We need a bush that lets an M5 bolt clamp a glass-filled nylon cover to an engine without the nylon carrying the clamp force. The cover has three such places, so 600,000 a year.

Taking the outer seat in the cover as zero, the hole is 8.0 mm in diameter and runs 4.5 mm to the engine's face. The bush goes in from the outer side, where a 12 mm recess leaves room for it and the bolt head. It must stay in place before the bolts are fitted.

The bolt is tightened to 2 N m, about 2 kN. The three moulded holes will not match the engine's threads exactly. Outdoor use, −20 to +85 °C.

The clamp force has to pass through metal, so this is a steel bush as long as the hole, 4.5 mm, with a flange on the outer side. At 600,000 a year I cold head it from C10C wire, pierce it, and plate it with zinc against rust.

The 6.2 mm bore leaves the bolt 0.6 mm all round, which takes up the error between holes and threads. The body is knurled to 8.08 mm, so it grips in the 8.0 mm hole, and its end is tapered to lead in. The 11 mm flange stops the pressing and spreads the bolt head's load; it clears the 12 mm recess.

The radius at the bore and the taper leave an end ring of about 9 mm², so 2 kN gives 220 MPa there. Cold-worked steel bears that, but the engine's casting may take a print, which a tightening test should check.

CAD program (OpenSCAD, mm):

```openscad
// Sleeve.

$fn = 96;

sleeve_d = 8;
sleeve_bore = 6.2;
sleeve_l = 4.5;
sleeve_mouth_r = 0.4;
press = 0.08;  // the body is knurled this much over its hole, on the diameter; the knurl is not drawn
sleeve_flange_d = 11;
flange_t = 1;
rim_r = 0.3;

r = (sleeve_d + press) / 2;
bore = sleeve_bore / 2;

// points of a quarter circle, counterclockwise from angle a
function quarter(centre, radius, a) = let (n = $fn / 4)
    [for (i = [0:n]) centre + radius * [cos(a + 90 * i / n), sin(a + 90 * i / n)]];

rotate_extrude()
    polygon(concat(
        [[bore, -flange_t]],
        // flange rim
        quarter([sleeve_flange_d / 2 - rim_r, -flange_t + rim_r], rim_r, -90),
        quarter([sleeve_flange_d / 2 - rim_r, -rim_r], rim_r, 0),
        [
            [r, 0],
            [r, sleeve_l - 0.6],
            [r - 0.15, sleeve_l]
        ],
        // mouth of the bore
        quarter([bore + sleeve_mouth_r, sleeve_l - sleeve_mouth_r], sleeve_mouth_r, 90)
    ));
```
